This block joins the two sides of a guitar body at the tail and backs the battery and jack unit. 400 a year. Datum: outer face of the rim, on the centre line, level with the top's face.

- Sides: 2 mm thick; inside they are flat for 8 mm each way, then curve at 256 mm radius.
- Top: 3 mm thick, starting 4 mm in from the rim's outer face.
- Back: inner face 108.5 mm down, rising 2.5 degrees toward the neck.
- Two braces under the top, 17 mm each side of centre; their 3 mm thick tips end 13 mm in.
- Oval plate, 88 x 46 x 3 mm, flush with the rim, centred 55 mm down. Behind it a box and jack, 35 mm wide, reach 30.3 mm above and 26.5 mm below its centre.
- Two 3 x 16 mm wood screws, 38 mm above and below that centre.
- The strings pull the top toward the neck with up to 1,060 N.

The block has to be glued on three faces, take screws, and still have a large hole through it. Solid wood could split along the grain beside that hole, so it is routed from plywood, whose crossed plies hold both ways.

It is 58 mm wide and 18 mm thick. The 37 x 63 mm opening clears the box by 1 mm at each side and leaves 10.5 mm of wood there. A 1 mm deep oval recess completes the plate's seat, since the side gives only 2 of its 3 mm. Behind the recess 17 mm is left for the screws, in 2 mm pilot holes.

A rebate 8 mm wide and 3 mm deep along the top inner edge takes the brace tips. The top then keeps a glue land nearly 8 mm wide. If all 1,060 N went through it, the shear would be about 2.4 MPa, which wood glue carries; the rim shares the load in practice.

The part in FreeCAD (millimetres):

```python
"""Tail block."""

import math
import FreeCAD as App
import Part
from FreeCAD import Vector

BODY_DEPTH = 111  # at the tail
BACK_SLOPE = 2.5  # the back rises toward the neck
TOP_T, BACK_T, SIDE_T = 3, 2.5, 2
TAIL = (8, 258, 258)
BLOCK_HALF = 29
TAIL_BLOCK_T = 18
BRACE_END = 3
V_REBATE = 8
PLAY = 0.2
TAIL_Z = -55
OVAL_L, OVAL_W, OVAL_T, TAIL_SCREW_Y = 88, 46, 3, 38
TAIL_POCKET, TAIL_PILOT = (37, 63, 3.5), 2


def side_y(x):
    """The inner face of the side, on the tail arc."""
    cx, cy, r = TAIL
    return cy - math.sqrt((r - SIDE_T) ** 2 - (x - cx) ** 2)


def back_z(y):
    """The inner face of the back, along its middle."""
    return BACK_T - BODY_DEPTH + y * math.tan(math.radians(BACK_SLOPE))


def tail_opening():
    r = OVAL_W / 2 + PLAY
    h = (OVAL_L - OVAL_W) / 2
    a = Vector(r, -1, TAIL_Z - h)
    b = Vector(r, -1, TAIL_Z + h)
    c = Vector(-r, -1, TAIL_Z + h)
    d = Vector(-r, -1, TAIL_Z - h)
    outline = Part.Wire(
        [
            Part.makeLine(a, b),
            Part.Arc(b, Vector(0, -1, TAIL_Z + h + r), c).toShape(),
            Part.makeLine(c, d),
            Part.Arc(d, Vector(0, -1, TAIL_Z - h - r), a).toShape(),
        ]
    )
    return Part.Face(outline).extrude(Vector(0, 1 + OVAL_T, 0))


flat = TAIL[0]  # the side is straight this far from the centre line
mid = (flat + BLOCK_HALF) / 2
inner = SIDE_T + TAIL_BLOCK_T

# plan, curved to the side
p1 = Vector(-flat, SIDE_T, -BODY_DEPTH)
p2 = Vector(flat, SIDE_T, -BODY_DEPTH)
p3 = Vector(BLOCK_HALF, side_y(BLOCK_HALF), -BODY_DEPTH)
p4 = Vector(BLOCK_HALF, inner, -BODY_DEPTH)
p5 = Vector(-BLOCK_HALF, inner, -BODY_DEPTH)
p6 = Vector(-BLOCK_HALF, side_y(BLOCK_HALF), -BODY_DEPTH)
plan = Part.Wire(
    [
        Part.makeLine(p1, p2),
        Part.Arc(p2, Vector(mid, side_y(mid), -BODY_DEPTH), p3).toShape(),
        Part.makeLine(p3, p4),
        Part.makeLine(p4, p5),
        Part.makeLine(p5, p6),
        Part.Arc(p6, Vector(-mid, side_y(mid), -BODY_DEPTH), p1).toShape(),
    ]
)
block = Part.Face(plan).extrude(Vector(0, 0, BODY_DEPTH - TOP_T))

# side profile, with the sloping back and the rebate under the top
points = [
    (0, back_z(0)),
    (inner, back_z(inner)),
    (inner, -TOP_T - BRACE_END),
    (inner - V_REBATE, -TOP_T - BRACE_END),
    (inner - V_REBATE, -TOP_T),
    (0, -TOP_T),
]
outline = Part.makePolygon(
    [Vector(-1.5 * BLOCK_HALF, y, z) for y, z in points + points[:1]]
)
profile = Part.Face(outline).extrude(Vector(3 * BLOCK_HALF, 0, 0))

pocket_w, pocket_l, pocket_r = TAIL_POCKET
pocket = Part.makeBox(
    pocket_w,
    2 * TAIL_BLOCK_T,
    pocket_l,
    Vector(-pocket_w / 2, 0, TAIL_Z - pocket_l / 2),
)
pocket = pocket.makeFillet(
    pocket_r,
    [e for e in pocket.Edges if abs(e.tangentAt(e.FirstParameter).y) > 0.99],
)
pilots = [
    Part.makeCylinder(
        TAIL_PILOT / 2, 2 * TAIL_BLOCK_T, Vector(0, 0, TAIL_Z + y), Vector(0, 1, 0)
    )
    for y in (-TAIL_SCREW_Y, TAIL_SCREW_Y)
]

result = block.common(profile).cut(tail_opening()).cut(pocket)
for pilot in pilots:
    result = result.cut(pilot)
Part.show(result)
```
